A 6 mm cable leaves the right knee drive of a child's exoskeleton and hangs free to the ankle. It needs leading out and holding. Datum: knee axis, and the drive plate's outer face.

- The cable comes down 23 mm behind the axis, 8 mm outboard of the face, and must leave at least 20 mm below the axis.
- A rubber sleeve grips it at the exit: 8.8 mm across, 6 mm long, with a 9.6 mm bead, 1.5 mm wide, at its inner end.
- Fixing: a slider's lower edge, 20 mm above the axis, with M3 threads 10 mm ahead and behind, 9 mm outboard. Screws come from below.
- All of it travels in a channel 66 mm wide, whose floor is 15.5 mm outboard.
- The drive plate has a raised disc, 48 mm across and 3 mm high, that widens upward to 65 mm at 16 mm above the axis.
- The knee bends 105° and tugs the cable at each step.
- Quantity: 60 a year.

The shape is a long bore with an undercut groove near its end. Sintered PA12 forms both in one go, without tooling, and is tough enough for a tugging cable.

In side view the guide is an L. A flange 4 mm thick lies against the slider's edge and takes the two M3 screws. From its rear end a leg, 16 mm wide, runs down to 25 mm below the axis. The cable passes through it in a 6.6 mm bore. At the exit the bore widens to seat the rubber sleeve, and the groove catches the sleeve's bead, so a tug ends there and not at the plug inside.

The guide is 14.6 mm thick and stays 0.7 mm off the channel's floor, so it never drags when the thigh is set. Its inner face is cut back round the raised disc with 0.4 mm to spare at the edge. About 1.4 mm of wall remains over the bore there.

CAD program (CadQuery, mm):

```python
"""Right cable guide."""

import math
import cadquery as cq

CLEAR = {2: 2.4, 2.5: 2.9, 3: 3.4, 4: 4.5, 5: 5.5, 6: 6.6}
BACKING_T, BACKING_W, BACKING_R = 3, 65, 24  # the drive plate's raised disc: its height, greatest width and radius
BACKING_RELIEF = 0.3  # the gap left over the disc's face
SLIDER_Z = (20, 80.5)
GUIDE_SCREWS = [(10, -9), (-10, -9)]
GUIDE_BORE, GUIDE_END = (-23, -8), -25  # x, z and y in the knee drive's coordinates
CABLE_GRIP, CABLE_BEAD = (2.5, 6), (3.6, 1.5)  # seat and bead of the rubber sleeve that holds a cable: so much wider than it, and so long


def polar(r, angle, at=(0, 0)):
    return at[0] + r * math.cos(angle), at[1] + r * math.sin(angle)


def holes(points, d, start, end):
    """Holes along y, from start up to end, at points (x, z)."""
    return cq.Workplane("XZ", origin=(0, start, 0)).pushPoints(points).circle(d / 2).extrude(start - end)


def cable_way(at, mouth, end, d=6):
    floor = mouth + CABLE_GRIP[1]
    return (
        holes([at], d + 0.6, mouth, end)
        .union(holes([at], d + CABLE_GRIP[0], mouth, floor))
        .union(holes([at], d + CABLE_BEAD[0], floor - CABLE_BEAD[1], floor))
    )


def backing(gap, top):
    """The lower part of the drive plate's raised disc, up to y = top, with a gap around it."""
    r, corner_r = BACKING_R + gap, 6 + gap
    corner = (BACKING_W / 2 - 6, 16)
    # the disc's flank is the common tangent of its round and its corner
    angle = math.atan2(corner[1], corner[0]) - math.acos((r - corner_r) / math.hypot(*corner))
    x1, y1 = polar(r, angle)
    x2, y2 = polar(corner_r, angle, corner)
    return (
        cq.Workplane("XY", origin=(0, 0, -BACKING_T - BACKING_RELIEF))
        .moveTo(-x1, y1)
        .threePointArc((0, -r), (x1, y1))
        .lineTo(x2, y2)
        .lineTo(x2, top)
        .lineTo(-x2, top)
        .lineTo(-x2, y2)
        .close()
        .extrude(BACKING_T + BACKING_RELIEF)
    )


def make_left_cable_guide():
    """Leads the ankle cable down the channel. In the knee drive's coordinates the origin lies on the knee axis, at the drive plate's outer face;
    x points forward, y up and z inboard. The right guide is the mirror image, and its x points back."""
    top = SLIDER_Z[0]
    return (
        cq.Workplane("XY", origin=(0, 0, -14.8))
        .polyline([(-30, top), (-30, GUIDE_END), (-14, GUIDE_END), (-14, top - 4), (14, top - 4), (14, top)])
        .close()
        .extrude(14.6)
        .edges("|Z")
        .edges("<Y")
        .fillet(3)
        .cut(backing(0.4, top + 1))
        .cut(cable_way(GUIDE_BORE, GUIDE_END, top))
        .cut(holes(GUIDE_SCREWS, CLEAR[3], top - 4, top))
    )


result = make_left_cable_guide().mirror("YZ")
```
